Two of these carry the tail of our twin-boom UAV, one behind each wing; that makes 48 a year.

Measure from the front end. The boom slides into a carrier tube of 40.4 bore, which holds it over the first 123. Two M5 bolts cross it vertically at 153 and 193, through a supporting insert, and fasten it to a nylon sleeve of 40.3 bore, which surrounds it from the carrier's end to 305. The fin's root, with a bore of 40.3, is bonded over the last stretch, from 553 to the end at 653. A connector ring sits inside the front and is located by a 2 mm pin from above, at 14. The tail's leads run through the middle.

At 35 m/s the tail pulls up or down with 43 N on each boom, 792 from the front end. The tail's angle may change by 1 degree at most under that load. Weight counts double here, since it must be balanced in the nose.

Stiffness decides, not strength. A tube of 40 outside and 0.6 wall has a second moment of 14,400 mm⁴. With 669 free beyond the carrier, and nothing counted for the soft nylon sleeve, 43 N bends it by 43 × 669³ / (3 × 71,000 × 14,400) = 4.2 mm, and turns the tail by about 0.5 degrees.

The bolt holes pierce the top and bottom, where bending is greatest. At the front one the nominal stress at the outermost fibre is about 46 MPa, reckoned with the section that the holes leave, and some 115 MPa at their edges, three times the 38 of the unpierced tube. The yield of 7075-T6 is near 500, so the thin wall is safe there.

The section is constant, so the piece is tube, sawn to 653 and drilled. It has two through holes of 5.5 for the bolts, and one of 2 in the upper wall only, which clocks the connector. The 38.8 bore leaves room for the leads. Paint finishes the outside, except for the last 100, which stays bare for the fin root's bond.

The part in build123d (millimetres):

```python
"""Boom. X runs aft and Z up; the front end lies at X = 1007, so take 1007 off each X to measure from there."""

from functools import cache
from build123d import *

CUT = Mode.SUBTRACT
RING_T = 6
BOOM_D = 40
BOOM_WALL = 0.6
BOOM_X = (1007, 1660)
BOOM_BOLTS = (1160, 1200)
BOOM_PLUG_SEAT = 12
BOOM_MOUTH = BOOM_X[0] - 1
RING_PIN = (2, 8)
RING_PIN_X = (BOOM_MOUTH - RING_T / 2, BOOM_MOUTH + BOOM_PLUG_SEAT + RING_T / 2)


def rod(a, b, d):
    way = Vector(b) - Vector(a)
    return Solid.make_cylinder(d / 2, way.length, Plane(a, z_dir=way))


def peg(at, d, z0, z1):
    """A cylinder along the Z of a place."""
    return at * rod((0, 0, z0), (0, 0, z1), d)


@cache
def make_boom():
    with BuildPart() as boom:
        with BuildSketch(Plane.YZ.offset(BOOM_X[0])):
            Circle(BOOM_D / 2)
            Circle(BOOM_D / 2 - BOOM_WALL, mode=CUT)
        extrude(amount=BOOM_X[1] - BOOM_X[0])
        add([*[rod((x, 0, -30), (x, 0, 30), 5.5) for x in BOOM_BOLTS], peg(Pos(RING_PIN_X[1], 0), RING_PIN[0], 0, 30)], mode=CUT)
    return boom.part


result = make_boom()
```
